On 8 mm component tape (EIA-481) a cover film is sealed along both sides of the pockets. We need a small blade that opens the far seam and folds the film aside, so a nozzle can reach the part.

Measure across from the sprocket holes' line, along from the pick point (minus is where the tape comes from) and up from the tape's top. The near seam is 1 mm across, the pockets start past 1.5, and the tape's far edge is at 6.25. The pick point is 3.5 across.

A plastic wall stands at -2, parallel to the tape, with a lip 1.2 mm wide and 1.2 high over the tape's edge. It has two 1.6 mm studs at -25 and -33 along, 3.9 up, which are headed over the blade with a hot tool. The next lane's wall begins at 7. The pockets must stay covered until just before the pick point, and the film must not fall back there. Film and paper are abrasive. 7,800 a year.

At 7,800 a year a press tool pays. The blade is blanked from soft 420 strip, 0.3 mm thick, bent, then hardened to 52 HRC against the abrasive tape. Last, the cutting edge is ground to a 20° bevel.

A tongue 1.6 mm wide at its tip slips under the film 52 mm ahead of the pick point. Its ground edge slants outward to 6.5 mm and parts the far seam. This edge ends 8 mm before the fixing tab begins, so the grinding wheel can pass.

The other side sweeps across to 1.2 mm and rises into a wing, which stands the film upright on its near seam. The flat plate covers the pockets until 3 mm before the pick point, and the wing's tail runs 4 mm past it to hold the film aside. A roof 6.5 mm up bridges the upright film to a tab on the wall, with two 1.7 mm holes for the studs.

CAD program (FreeCAD, mm):

```python
"""Narrow plough. x runs across from the sprocket holes' line; the pick point is at y = 190, and the tape's top at z = 925."""

import math
import FreeCAD as App
import Part
from FreeCAD import Vector

UP = Vector(0, 0, 1)
REAR = Vector(0, 1, 0)
RIGHT = Vector(1, 0, 0)
NOZZLE_Y = 190
TAPE_Z = 924
TAPES = {"small": 8, "large": 16}  # EIA-481: width


def outline(origin, x_dir, y_dir, points):
    """A polygon; a point's third number rounds that corner."""
    places = [origin + x_dir * p[0] + y_dir * p[1] for p in points]
    corners = []
    for i, (p, b) in enumerate(zip(points, places)):
        if len(p) < 3:
            corners.append((b, None, b))
            continue
        u = (places[i - 1] - b).normalize()
        v = (places[(i + 1) % len(places)] - b).normalize()
        half = u.getAngle(v) / 2
        back = p[2] / math.tan(half)
        middle = b + (u + v).normalize() * (p[2] / math.sin(half) - p[2])
        corners.append((b + u * back, middle, b + v * back))
    edges = []
    for i, (start, middle, end) in enumerate(corners):
        if middle is not None:
            edges.append(Part.Arc(start, middle, end).toShape())
        following = corners[(i + 1) % len(corners)][0]
        if (following - end).Length > 1e-6:
            edges.append(Part.LineSegment(end, following).toShape())
    return Part.Face(Part.Wire(edges))


def prism(origin, x_dir, y_dir, points, amount):
    return outline(origin, x_dir, y_dir, points).extrude(x_dir.cross(y_dir) * amount)


FEEDER_WALL, PLOUGH_T, PLOUGH_Z, PLOUGH_R, PLOUGH_BEVEL = (-4, -2), 0.3, TAPE_Z + 1, 0.5, 20
WING_X = 1.2  # EIA-481: the cover film's near seam lies 1 from the sprocket holes, and the pockets begin past 1.5
PLOUGH_TAB = (20, 5.2)
STAKE_HOLE = 1.7


def plough_roof(size):
    """Its two ends in y, and its top, which clears the upright film."""
    width = TAPES[size]
    end = NOZZLE_Y - 3 * width / 8
    return (end - 13, end - 2), PLOUGH_Z + width - 1.5


def stakes(size):
    """The studs on the plastic wall for the plough's tab."""
    roof, top = plough_roof(size)
    return [Vector(FEEDER_WALL[1], roof[0] - s, top - PLOUGH_TAB[1] / 2) for s in (9, 17)]


def plough(size):
    """Its tongue runs under the cover film and parts the far seam with a ground edge. The other edge sweeps across and rises into a wing,
    which stands the film upright on its near seam. The film passes under the roof, and the wing's tail keeps it aside beyond the pick point;
    the plate keeps the pockets shut up to there."""
    wall, width, (roof, top), bend = FEEDER_WALL[1], TAPES[size], plough_roof(size), PLOUGH_R + PLOUGH_T
    middle, far, end, tail = width / 2 - 0.5, wall + width + 0.5, roof[1] + 2, NOZZLE_Y + width / 2
    foot = roof[0] - 2 * (top - PLOUGH_Z - 2 * bend)
    sweep, tip = foot - 3, min(foot - 3 - 1.5 * width, roof[0] - PLOUGH_TAB[0] - 8 - width)  # the grinding wheel passes ahead of the tab
    edge = [(middle + 0.8, tip), (far, tip + width)]
    low, rim, near = PLOUGH_Z + bend, PLOUGH_Z + 2.5, WING_X + bend

    # the bend between plate and wing, which a quarter twist brings in from sweep to foot
    section = [(WING_X, low), (WING_X, PLOUGH_Z, bend), (near, PLOUGH_Z),
               (near, PLOUGH_Z + PLOUGH_T), (WING_X + PLOUGH_T, PLOUGH_Z + PLOUGH_T, PLOUGH_R), (WING_X + PLOUGH_T, low)]
    curl = prism(REAR * end, RIGHT, UP, section, end - sweep)
    axis = Part.LineSegment(Vector(near, sweep, low), Vector(near, foot, low))
    twist = []
    for k in range(19):
        a = math.radians(5 * k)
        twist.append(Vector(near - 1.5 * math.sin(a), sweep + (foot - sweep) * k / 18, low - 1.5 * math.cos(a)))
    helix = Part.BSplineCurve()
    helix.interpolate(twist)
    curl = curl.cut(axis.makeRuledSurface(helix).toShape().extrude(Vector(-2, 0, 2)))

    plate = prism(UP * PLOUGH_Z, RIGHT, REAR, [(near, sweep), (middle - 0.8, tip, 0.6), *edge, (far, end), (near, end)], PLOUGH_T)
    wing = [(foot, low), (end, low), (end, low + 0.4), (tail, low + 0.4), (tail, rim), (end, rim), (roof[1], top - bend), (roof[0], top - bend)]
    wing = prism(RIGHT * WING_X, REAR, UP, wing, PLOUGH_T)
    nose, neck, hem = roof[0] - PLOUGH_TAB[0], top - bend - 0.4, top - PLOUGH_TAB[1]
    arch = [(WING_X + PLOUGH_T, top - bend), (WING_X + PLOUGH_T, top, bend), (wall, top, bend), (wall, hem),
            (wall + PLOUGH_T, hem), (wall + PLOUGH_T, top - PLOUGH_T, PLOUGH_R), (WING_X, top - PLOUGH_T, PLOUGH_R), (WING_X, top - bend)]
    arch = prism(REAR * roof[1], RIGHT, UP, arch, roof[1] - roof[0])
    tab = [(nose, hem), (roof[0], hem), (roof[0], neck), (roof[0] - 2, neck), (roof[0] - 4, top), (nose, top)]
    tab = prism(RIGHT * wall, REAR, UP, tab, PLOUGH_T)

    blade = curl.multiFuse([plate, wing, arch, tab]).removeSplitter()
    for stake in stakes(size):
        blade = blade.cut(Part.makeCylinder(STAKE_HOLE / 2, PLOUGH_T, stake, RIGHT))
    return blade, edge


def ground_plough(size):
    blank, edge = plough(size)
    a, b = (Vector(x, y, PLOUGH_Z) for x, y in edge)
    way = (b - a).normalize()
    wedge = [(0, 0), (PLOUGH_T / math.tan(math.radians(PLOUGH_BEVEL)), PLOUGH_T), (0, PLOUGH_T)]
    return blank.cut(prism(a - way * 2, UP.cross(way), UP, wedge, (b - a).Length + 6))


result = ground_plough("small")
Part.show(result)
```
